A fan's rating plate has to sit on the flat side of its scroll, but its fixing screws must not go through the scroll's wall. Design a carrier for it.

The rating plate is 94 × 66 mm and 1 mm thick, with holes on 84 × 56 mm for 2.9 mm tapping screws, 6.5 mm long. The scroll offers four M4 threads on a rectangle 86 mm wide and 96 mm high, centred behind the plate. M4 pan heads with 9 mm washers go there and must be reachable with a straight screwdriver while the carrier is in place. Leave at least 10 mm between plate and wall. The only load is a knock or a hand leaning on it. Rain and 24 Hz vibration are normal. 150 a year.

The tapping screws reach 5.5 mm behind the rating plate, so the plate needs a raised seat with air behind it. A hat section gives that from one strip: a raised top, two walls and two brims.

I fold it from 1.5 mm S235. The top is 102 × 76 mm, a 4 to 5 mm border round the rating plate, and stands 20 mm off the scroll. Four 2.3 mm pilot holes let the tapping screws cut their own thread.

The brims are 17 mm deep, above and below. Their 4.5 mm holes lie 10 mm from the hat's walls, so a 9 mm washer sits flat and a screwdriver comes straight in.

The ends stay open, which keeps the part to four simple bends and lets water run out. It is laser cut, folded and powder coated.

The part in CadQuery (millimetres):

```python
"""Nameplate bracket."""

import cadquery as cq

CLEAR = {4: 4.5, 6: 6.6, 8: 9, 10: 11, 12: 13.5}
TAG_SCREWS = (84, 56)
HAT_T, HAT_W, HAT_H, HAT_RISE, HAT_BRIM, HAT_SCREWS = 1.5, 102, 76, 20, 17, (86, 96)

brim_end = HAT_H / 2 + HAT_BRIM
upper = [(brim_end, HAT_T), (HAT_H / 2, HAT_T), (HAT_H / 2, HAT_RISE)]
lower = [(brim_end, 0), (HAT_H / 2 - HAT_T, 0), (HAT_H / 2 - HAT_T, HAT_RISE - HAT_T)]
section = upper + [(-y, z) for y, z in upper[::-1]] + [(-y, z) for y, z in lower] + lower[::-1]


def inner_bend(edge):
    """An edge on the inside of a bend."""
    c = edge.Center()
    return abs(c.y) < HAT_H / 2 + HAT_T and HAT_T / 2 < c.z < HAT_RISE - HAT_T / 2


def outer_bend(edge):
    """An edge on the outside of a bend."""
    c = edge.Center()
    return abs(c.y) < HAT_H / 2 + HAT_T and not HAT_T / 2 < c.z < HAT_RISE - HAT_T / 2


bracket = (
    cq.Workplane("YZ")
    .polyline(section)
    .close()
    .extrude(HAT_W / 2, both=True)
    .edges("|X")
    .filter(inner_bend)
    .fillet(HAT_T)
    .edges("|X")
    .filter(outer_bend)
    .fillet(2 * HAT_T)
)

result = (
    bracket.copyWorkplane(cq.Workplane("XY", origin=(0, 0, HAT_RISE)))
    .rarray(*HAT_SCREWS, 2, 2)
    .hole(CLEAR[4])
    .rarray(*TAG_SCREWS, 2, 2)
    .hole(2.3)  # pilots for tapping screws
)
```
